A drone's tailplane has a NACA 0012 section of 180 mm chord, and this part is its fixed upper surface, ahead of the elevators. Sideways from the middle, sintered nylon corner pieces begin at 372 mm each side and reach 10 mm under the skin, a rib stands in the middle and others at 90 and 280 mm, and servo frames 76 mm across support it at about 181 mm; a plywood spar along the span carries its rear, 102 to 105 mm behind the leading edge, and the lower skin meets it at the leading edge, where glass tape in epoxy joins both from inside; the elevators hinge 120 mm behind the leading edge and have round noses of 7.6 mm radius, and a satellite antenna 28 mm across looks up through the surface in the middle, 54 mm behind the leading edge. Air pressure is about 0.55 kPa at 30 m/s, and 40 are needed a year.

The section doesn't change along the span, so a single piece 742 mm long can be vacuum-formed over a plain tool. The sheet is 0.635 mm polycarbonate and about 0.48 mm thick once formed. Weight this far back has to be balanced in the nose, which favours the thinnest skin that keeps its shape. The longest bay between ribs is 190 mm, and the servo frame in its middle supports it.

The rear edge stops 4 mm ahead of the hinge line. It overhangs the elevator's 7.6 mm nose by 3.6 mm and covers the gap without touching as the elevator turns.

One hole of 28.4 mm is drilled for the antenna, which leaves 0.2 mm all round. Each end stops 1 mm short of the corner piece at 20 °C, and the skin is glued to the land beneath. The skin is bonded on at 50 °C, so that it stays taut in the sun, and from 20 °C it grows by 742 x 0.000067 x 30 = 1.5 mm, while the carbon tube that spaces the corner pieces hardly grows. With a gap of only 0.2 mm the ends would run into them by about 0.5 mm each. With 1 mm, about 0.25 mm is left at each end while the skin is warm.

The model, in OpenSCAD:

```openscad
// Tail top skin. The origin lies in the middle of the span, on the chord plane and 54 mm behind the leading edge; y points aft and z up.

$fn = 96;

BOND = 0.1;   // glue line
BUTT = 0.08;  // what each half of a shell stands off its parting
TAIL_THICK = 0.12;  // share of the chord
// share of the chord, thickness, and how far a wall moves the pole aft and inward
FOIL_POLES = [[0, 0, 1, 0], [0, 0.25, 1, 1.4], [1 / 15, 0.44, -0.7, 0.9], [0.2, 0.66, 0, 1], [0.4, 0.54, 0, 1],
              [2 / 3, 0.4, 0, 1], [1, 0, 0, 1]];
SPAR_AT = 0.3;  // share of the chord ahead of the origin
EDGE = 2;       // trailing edge
SKIN = 0.48;    // formed skin
ELEVATOR_LIP = 4;
TAIL_CHORD = 180;
TAIL_HINGE = 66;
TAIL_SKIN_X = 372;
END_ROOM = 1;  // at 20 C, from each end to its corner piece; the skin is bonded on at 50 C, where each end reaches 0.75 further
DOME_D = 28;
FAR = 1200;    // beyond any piece
STEPS = 120;   // facets along each curve of the section

TAIL_REACH = SPAR_AT + (TAIL_HINGE - ELEVATOR_LIP) / TAIL_CHORD;

function between(poles, t) =
    [for (i = [0 : len(poles) - 2]) poles[i] + (poles[i + 1] - poles[i]) * t];

// Poles of the part of a Bezier curve from its start to t.
function start_poles(poles, t) =
    len(poles) == 1 ? poles : concat([poles[0]], start_poles(between(poles, t), t));

function bezier_point(poles, t) =
    len(poles) == 1 ? poles[0] : bezier_point(between(poles, t), t);

function bezier(poles) = [for (i = [0 : STEPS]) bezier_point(poles, i / STEPS)];

// Poles of the upper surface as [y, z], a wall's thickness inside, over that share of the chord.
function foil_poles(thick, chord, wall = 0, reach = 1) =
    start_poles([for (p = FOIL_POLES)
        [(p[0] - SPAR_AT) * chord + p[2] * wall,
         chord * p[1] * thick + p[0] * EDGE / 2 - p[3] * wall]], sqrt(reach));

// The first pole stands off the parting.
function butted(poles) =
    [for (k = [0 : len(poles) - 1]) poles[k] + [0, k == 0 ? BUTT : 0]];

module skin_section(thick, chord, reach = 1) {
    outer = butted(foil_poles(thick, chord, 0, reach));
    inside = butted(foil_poles(thick, chord, SKIN, reach));
    last = len(outer) - 1;
    inner = [for (k = [0 : last]) k == last ? [outer[k][0], inside[k][1]] : inside[k]];
    inner_curve = bezier(inner);
    polygon(concat(bezier(outer), [for (i = [STEPS : -1 : 0]) inner_curve[i]]));
}

difference() {
    translate([END_ROOM - TAIL_SKIN_X, 0, 0])
        rotate([90, 0, 90])
            linear_extrude(2 * TAIL_SKIN_X - 2 * END_ROOM)
                skin_section(TAIL_THICK, TAIL_CHORD, TAIL_REACH);
    cylinder(h = 2 * FAR, r = DOME_D / 2 + 2 * BOND, center = true);
}
```
